This cover closes the upper back of a cleaning robot. Datum: x from the middle, y from the drive axle toward the tail, z from the ground, in mm.

- The given outer surface is an oval, with its tail at y 332 at z 560 and y 293 at z 897. A door lies below z 562. Above lie a lid, whose lower edge is at z 950 at y 0 and rises toward the tail at 8.2°, and behind it a console, whose seam falls toward the tail at 27° from y 103, z 964. The front shell meets it along a line from y −10, z 770 to y −100, z 990. Side covers lap over its edges.
- Handle: M8 screws at x ±70, z 812, through 14 mm steel sleeves from y 262 to 287. The sleeves take the 300 N push.
- Lower M5 screws at x ±187, z 590, on faces at y 196.
- A 54 mm silencer leaves at x −46, z 600; a 30 mm drain hose at x −146, z 643, with a clip at x 88, z 745.
- Side cover screws pass across at y 84, z 809.
- Wet hands, detergent; 1,000 a year.

Nearly everything passes this cover from front to back: handle, screws, exhaust and hose. So I mould it in ABS and pull it toward the tail. Seats, wells and openings all lie along that pull, with draft, and need no slides.

Only the side covers' screw wells cross it. Their two 25 mm holes are drilled afterwards, which costs less than moving cores in the tool.

The wall is 3.7 mm. Inside corners are rounded by 1.6 mm where bosses meet the skin. The handle's bosses fit round the steel sleeves with a little play, and the seat lies level with their ends, so the screws clamp steel and the plastic is only held in place.

The cover ends just above the door, and its flanks run 9 mm or more under the side covers, so no cut edge shows there. Along the front edge the skin runs nearly parallel to the pull, so the mould parts at that edge.

The part in build123d (millimetres):

```python
"""Rear cover."""

import math
from bisect import bisect
from functools import cache
from itertools import accumulate
from build123d import *

NOSE = (0, -1, 0)
TAIL = (0, 1, 0)
RIGHT = (1, 0, 0)
SIDES = (1, -1)
WALL, SHELL_WALL, GAP, DRAFT = 3.2, 3.7, 0.6, 1  # of the covers, and of the tall front shell and rear cover; half of a seam; degrees
CORNER_R = WALL / 2
BODY = ((270, -395, 335, 283, -22, 2.9, 2.0), (560, -395, 332, 281, -22, 2.9, 2.0), (730, -396, 320, 272, -22, 2.72, 2.0),
        (800, -399, 309, 266, -27, 2.5, 2.05), (868, -402, 298, 259, -55, 2.22, 2.15), (897, -380, 293, 254, -66, 2.16, 2.2),
        (940, -345, 285, 248, -84, 2.1, 2.25), (1000, -300, 272, 240, -108, 2.1, 2.3))
BASE_TOP = 290
RIM_Z, RIM_TILT = 950, 8.2  # the plane of the lid's lower edge, at y = 0
SEAM = ((-10, 770), (-100, 990))  # y, z between front shell and rear cover
SIDE = ((-331, 304, 3), (-302, BASE_TOP + 2, 20), (215, BASE_TOP + 2, 8), (215, 620, 90), (140, 866, 18), (-24, 790, 200), (-208, 724, 50), (-328, 548, 70))
SIDE_LAP = 11
SIDE_SCREWS, WELL_HOLE = ((-288, 343), (-214, 658), (84, 809), (176, 325), (176, 535)), 25  # y, z
REAR_SCREW, REAR_LUG_Y = (187, 590), 196  # x, z of the rear cover's lower screws, and the face that they draw it to
DOOR_TOP = 562
CONSOLE_Y = 103
CONSOLE_FALL = 27
SHEET = 2.5
SHELF_Z = 460
HANDLE_Z = 812
HANDLE_Y = 262
HANDLE_X = 70
SHELF_TOP, HANDLE_SLEEVE = SHELF_Z + SHEET, (8.4, 14, 25)  # bore, outside, length
TANK_X = 198
FALL = ((-105, 672), (TANK_X, 686))  # x, z: the recovery tank's floor falls toward its drain, and lies on the clean tank
DRAIN = (-146, 96)
DRAIN_DROP = 29
DRAIN_CLIP = (88, 745)
VACUUM_AT = (66, 232)
BUFFER_H = 20
VACUUM_OUTLET, SILENCER_D, SILENCER_END = (80, 44, 118), 54, 334  # the outlet's length, and its y and z from the motor's foot
EXHAUST = (VACUUM_AT[0] - VACUUM_OUTLET[0] - 32, SHELF_TOP + BUFFER_H + VACUUM_OUTLET[2])  # x, z where the silencer passes the rear cover


def tan(degrees):
    return math.tan(math.radians(degrees))


def box(u0, v0, u1, v1, radius=0):
    return [(u0, v0, radius), (u1, v0, radius), (u1, v1, radius), (u0, v1, radius)]


def outline(points, grow=0.0):
    """A closed outline through (u, v) or (u, v, corner radius), its sides moved outward by grow."""
    spots = [Vector(p[0], p[1]) for p in points]
    hand = math.copysign(1, sum(a.cross(b).Z for a, b in zip(spots, spots[1:] + spots[:1])))
    corners = []
    for k, p in enumerate(spots):
        a, b = (p - spots[k - 1]).normalized(), (spots[(k + 1) % len(spots)] - p).normalized()
        turn = math.atan2(a.cross(b).Z, a.dot(b))
        p += Vector(a.Y + b.Y, -a.X - b.X) * (hand * grow / (1 + a.dot(b)))
        r = points[k][2] if len(points[k]) > 2 else 0
        r = r and max(r + grow * math.copysign(1, hand * turn), 0.5)
        leg = r * math.tan(abs(turn) / 2)
        corners.append((p - a * leg, p + (b - a).normalized() * (r / math.cos(turn / 2) - r) if r else None, p + b * leg))
    edges = []
    for (start, middle, end), after in zip(corners, corners[1:] + corners[:1]):
        edges += [Edge.make_three_point_arc(start, middle, end)] if middle is not None else []
        edges += [Edge.make_line(end, after[0])] if (after[0] - end).length > 1e-6 else []
    return Wire(edges)


def profile(points, grow=0.0):
    """The outline as a face, to add to a sketch."""
    return Face(outline(points, grow))


def prism(plane, points, depth, draft=0.0, grow=0.0):
    """The outline drawn out from the plane; with draft it widens as it goes."""
    if not draft:
        return Solid.extrude(plane * profile(points, grow), plane.z_dir * depth)
    return Solid.make_loft([plane * outline(points, grow), plane.offset(depth) * outline(points, grow + abs(depth) * tan(draft))], ruled=True)


def peg(at, way, d, length, draft=0.0):
    """A boss, well or pin that starts at a point with diameter d, and widens by its draft."""
    plane = Plane(at, z_dir=way)
    return Solid.make_cone(d / 2, d / 2 + length * tan(draft), length, plane) if draft else Solid.make_cylinder(d / 2, length, plane)


def well(at, way, d, length, draft=DRAFT, radius=CORNER_R):
    """A screw's well or a seat, with a rounded floor at the point."""
    return Plane(at, z_dir=way) * turned([(0, 0), (d / 2, 0, radius), (d / 2 + length * tan(draft), length), (0, length)])


def turned(points):
    """A round piece about z, from its section as (radius, z)."""
    return Solid.revolve(Plane.XZ * profile(points), 360, Axis.Z)


def side_view(points, half=420):
    """An outline in y and z, drawn right across the machine."""
    return prism(Plane.YZ.offset(-half), points, 2 * half)


def front(y):
    """The plane at y, seen from the nose: u is x, v is z, and it faces forward."""
    return Plane.XZ.offset(-y)


def moulding(skin, stock):
    """A moulded piece is the stock that lies inside its skin: the cavity forms the one, the core the other."""
    with BuildPart() as piece:
        add(skin)
        add(stock, mode=Mode.INTERSECT)
    return piece.part


def sharp_edges(shape, edges, inside=True, least=30):
    """Those of the edges at which the shape's faces turn by more than least degrees, in an inside corner or else an outside one."""
    beside = {}
    for face in shape.faces():
        for edge in face.edges():
            beside.setdefault(edge, []).append((face, edge))

    def turn(edge):
        (face, along), (other, _) = beside[edge][0], beside[edge][-1]
        a, b = face.normal_at(edge @ 0.5), other.normal_at(edge @ 0.5)
        return math.copysign(a.get_angle(b), b.cross(a).dot(along % 0.5))

    given = set(edges)
    return ShapeList(edge for edge in beside if edge in given and turn(edge) * (1 if inside else -1) > least)


def round_roots(piece, radius=CORNER_R, least=30):
    """Rounds the inside corners that the builder's last step has made."""
    fillet(sharp_edges(piece.part, piece.edges(Select.LAST), least=least), radius)


@cache
def row_at(rows, z):
    """The row at height z, on curves through the given rows that never overshoot them."""
    rates = [[(v - u) / (b[0] - a[0]) for u, v in zip(a, b)] for a, b in zip(rows, rows[1:])]
    slopes = [rates[0], *([2 * p * q / (p + q) if p * q > 0 else 0 for p, q in zip(a, b)] for a, b in zip(rates, rates[1:])), rates[-1]]
    k = min(max(bisect([r[0] for r in rows], z) - 1, 0), len(rows) - 2)
    h = rows[k + 1][0] - rows[k][0]
    t = (z - rows[k][0]) / h
    return [(1 + 2 * t) * (1 - t) ** 2 * a + t * (1 - t) ** 2 * h * p + t * t * (3 - 2 * t) * b + t * t * (t - 1) * h * q for a, b, p, q in zip(rows[k], rows[k + 1], slopes[k], slopes[k + 1])]


def half_width(rows, y, z, lean=0.0):
    """The x of a skin at y and z."""
    _, nose, tail, half, mid, n_nose, n_tail = row_at(rows, z)
    reach, n = (mid - nose, n_nose) if y < mid else (tail - mid, n_tail)
    r = min(abs(y - mid) / reach, 1)
    return (half - tan(lean) * reach * r) * (1 - r ** n) ** (1 / n)


def half_oval(end, half, mid, n, lean=0.0, inset=0.0, steps=28):
    """Half of a plan, from (half, mid) round its end to (-half, mid); it leans in by its draft, and lies inset inside."""
    reach = end - mid
    turns = [k * math.pi / 600 for k in range(601)]
    rise = [math.sin(t) ** (2 / n) if 0 < k < 600 else 0 for k, t in enumerate(turns)]
    fine = [Vector((half - tan(lean) * abs(reach) * r) * math.copysign(abs(math.cos(t)) ** (2 / n), math.cos(t)), mid + reach * r) for t, r in zip(turns, rise)]
    run = [0, *accumulate((b - a).length for a, b in zip(fine, fine[1:]))]
    points = [fine[0] - Vector(inset, 0)]
    for s in (run[-1] * k / steps for k in range(1, steps)):
        i = bisect(run, s) - 1
        way = (fine[i + 1] - fine[i]).normalized()
        points.append(fine[i] + way * (s - run[i]) + Vector(-way.Y, way.X) * math.copysign(1, reach) * inset)
    points.append(fine[-1] + Vector(inset, 0))
    ways = [Vector(-tan(lean), math.copysign(1, reach) * w).normalized() * (run[-1] / steps) for w in (1, -1)]
    return Edge.make_spline(points, ways, parameters=list(range(steps + 1)), scale=False)


@cache
def body(end, inset=0.0):
    """The white body's front (end -1) or rear (1) half, run on past its widest line with the same draft."""
    sections, low, high = [], BODY[0][0] - inset, BODY[-1][0] + inset
    for z in (low + (high - low) * k / 36 for k in range(37)):
        _, nose, tail, half, mid, n_nose, n_tail = row_at(BODY, z)
        steep = math.hypot(1, (row_at(BODY, z + 1)[1] - nose) * (end < 0))
        rim = half_oval((nose + inset * (steep - 1), 0, tail)[end + 1], half, mid, (n_nose, 0, n_tail)[end + 1], 1.5 * DRAFT, inset)
        far = 140 + inset
        corners = [rim @ 1, (-half + inset - 4, mid - end * far), (half - inset + 4, mid - end * far), rim @ 0]
        sections.append(Pos(0, 0, z) * Wire([rim, *(Edge.make_line(a, b) for a, b in zip(corners, corners[1:]))]))
    return Solid.make_loft(sections)


def rim_z(y):
    return RIM_Z + y * tan(RIM_TILT)


def console_z(y):
    """The seam between rear cover and console."""
    return rim_z(CONSOLE_Y) - 1 - (y - CONSOLE_Y) * tan(CONSOLE_FALL)


def skin_y(x, z):
    """The y of the body's tail at x and z."""
    return next(v / 2 for v in range(700, 0, -1) if half_width(BODY, v / 2, z, 1.5 * DRAFT) > abs(x))


HANDLE_SEAT, CLIP_SEAT = HANDLE_Y + HANDLE_SLEEVE[2], skin_y(*DRAIN_CLIP) - 5
DRAIN_Z = FALL[0][1] - DRAIN_DROP


def rear_edge():
    """y, z of the rear cover's front edge, from its top downward."""
    (y0, z0), (y1, z1) = SEAM
    brow = y0 + (y1 - y0) * (rim_z(y1) + 2 - z0) / (z1 - z0) + GAP
    return [(brow, rim_z(brow) - 1), (y0 + GAP - 2, z0 + 5)]


@cache
def rear_cover():
    seat, lap = HANDLE_SEAT, SIDE[2][0] - SIDE_LAP
    with BuildPart() as skin:
        add(body(1))
        add(side_view([(-200, console_z(CONSOLE_Y) + 12), (CONSOLE_Y - 24, console_z(CONSOLE_Y - 24)), (400, console_z(400)), (400, 1100), (-200, 1100)]), mode=Mode.SUBTRACT)
        for s in (1, -1):
            add(well((s * HANDLE_X, seat, HANDLE_Z), TAIL, 30, 20, 3 * DRAFT), mode=Mode.SUBTRACT)  # seats of the handle
            add(well((s * REAR_SCREW[0], REAR_LUG_Y + WALL, REAR_SCREW[1]), TAIL, 14, 60), mode=Mode.SUBTRACT)
        add(well((DRAIN_CLIP[0], CLIP_SEAT, DRAIN_CLIP[1]), TAIL, 19, 20, 3 * DRAFT), mode=Mode.SUBTRACT)  # seat of the drain hose's clip
    with BuildPart() as stock:
        add(side_view([*rear_edge(), (152, SEAM[0][1] - 1, 20), (lap, 600, 20), (lap + 1, DOOR_TOP + 4), (360, DOOR_TOP + 1), (360, rim_z(360) - 1)]))
        add(body(1, SHELL_WALL), mode=Mode.SUBTRACT)
        x, z = DRAIN_CLIP
        bosses = [peg((x, CLIP_SEAT - WALL, z), TAIL, 24, 16, 3 * DRAFT), peg((x, CLIP_SEAT - 13, z), TAIL, 8.5, 13, DRAFT)]
        for s in SIDES:
            bosses += [peg((s * HANDLE_X, seat - WALL, HANDLE_Z), TAIL, 35, 22, 3 * DRAFT), peg((s * HANDLE_X, HANDLE_Y, HANDLE_Z), TAIL, HANDLE_SLEEVE[1] + 6, seat - HANDLE_Y, DRAFT),
                       peg((s * REAR_SCREW[0], REAR_LUG_Y, REAR_SCREW[1]), TAIL, 19, 55, DRAFT)]
        add(bosses)
        round_roots(stock)
        for s in SIDES:
            add(peg((s * HANDLE_X, seat + 1, HANDLE_Z), NOSE, HANDLE_SLEEVE[1] + 0.3, 60, DRAFT / 2), mode=Mode.SUBTRACT)
            add(peg((s * REAR_SCREW[0], REAR_LUG_Y + 6, REAR_SCREW[1]), NOSE, 5.8, 8, DRAFT), mode=Mode.SUBTRACT)
        add(peg((x, CLIP_SEAT + 1, z), NOSE, 3.2, 16, DRAFT / 2), mode=Mode.SUBTRACT)
        add(peg((EXHAUST[0], SILENCER_END, EXHAUST[1]), NOSE, SILENCER_D + 2, 50, DRAFT), mode=Mode.SUBTRACT)
        add(prism(front(300), box(DRAIN[0] - 19, DRAIN_Z - 34, DRAIN[0] + 19, DRAIN_Z + 19, 18), 70, DRAFT), mode=Mode.SUBTRACT)  # the drain hose leaves here
    return skin.part, stock.part


with BuildPart() as cover:
    add(moulding(*rear_cover()))
    add(peg((-300, *SIDE_SCREWS[2]), RIGHT, WELL_HOLE, 600), mode=Mode.SUBTRACT)  # the side covers' wells pass here

result = cover.part
```
